Each leg of a commode chair stands on the floor at 5.7° from upright and needs a foot that grips wet tiles and doesn't mark them. From the point where the leg's axis meets the floor, a 25 x 1.5 mm steel washer with a 6.4 mm hole lies 7 mm up, with the cut end of a 25.4 x 1.2 mm steel tube on it, and a button that the thumb must reach begins 71 mm up. Up to 780 N comes down one leg, the foot may be fitted at any turn and has to stay on when the chair is lifted, and 240,000 are used a year.

EPDM rubber grips, and resists water and disinfectant. The socket is 24.4 mm for a 25.4 mm tube, so the tip holds by its own stretch. Its floor is 5 mm thick in the middle. The washer spreads the 780 N to 1.7 MPa; the bare tube end would press with 8.5 MPa and cut in.

The sole is a shallow cone at the leg's own 5.7°. Whichever way the tip is turned, one line of it lies flat on the floor instead of a sharp edge. The flank widens in a gentle curve from 31 mm at the top to 38.5 mm at the sole, for a broader stand. At 42 mm high it stays well below the button. There is a shallow round recess in the sole. The tip is compression moulded and parted at the sole's edge, where flash is trimmed easily.

CAD program (CadQuery, mm):

```python
"""Foot tip."""

from math import acos, cos, degrees, radians, tan
import cadquery as cq

ARM_Z = 600
LEAN, SPLAY = 3.5, 4.5  # the legs stand out sideways, and fore and aft
LEG_L = ARM_Z / cos(radians(LEAN)) / cos(radians(SPLAY))  # arm to floor; heights on a leg are taken along it from the floor
TIP_H, TIP_TOP_D, TIP_FOOT_D, TIP_FLANK_R = 42, 31, 38.5, 260
TIP_RECESS_R, TIP_RECESS = 8, 2  # in the sole
TIP_BORE, TIP_FLOOR = 24.4, 7  # socket for 1 in tube
TILT = degrees(acos(ARM_Z / LEG_L))


def slope(angle):
    return tan(radians(angle))


TIP_EDGE = TIP_FOOT_D / 2 * slope(TILT)  # the sole is coned by the leg's tilt

bore, foot, top = TIP_BORE / 2, TIP_FOOT_D / 2, TIP_TOP_D / 2
outline = (
    cq.Workplane("XY")
    .polyline([(top, TIP_H), (bore, TIP_H), (bore, TIP_FLOOR), (0, TIP_FLOOR), (0, TIP_RECESS), (TIP_RECESS_R - 1, TIP_RECESS),
               (TIP_RECESS_R, TIP_RECESS_R * slope(TILT)), (foot, TIP_EDGE)])
    .radiusArc((top, TIP_H), -TIP_FLANK_R)
    .close()
)
section = cq.Sketch().face(outline.val()).vertices(">Y").fillet(1).reset()
tip = cq.Workplane("XZ").placeSketch(section).revolve(360, (0, 0, 0), (0, 1, 0))

result = tip
```
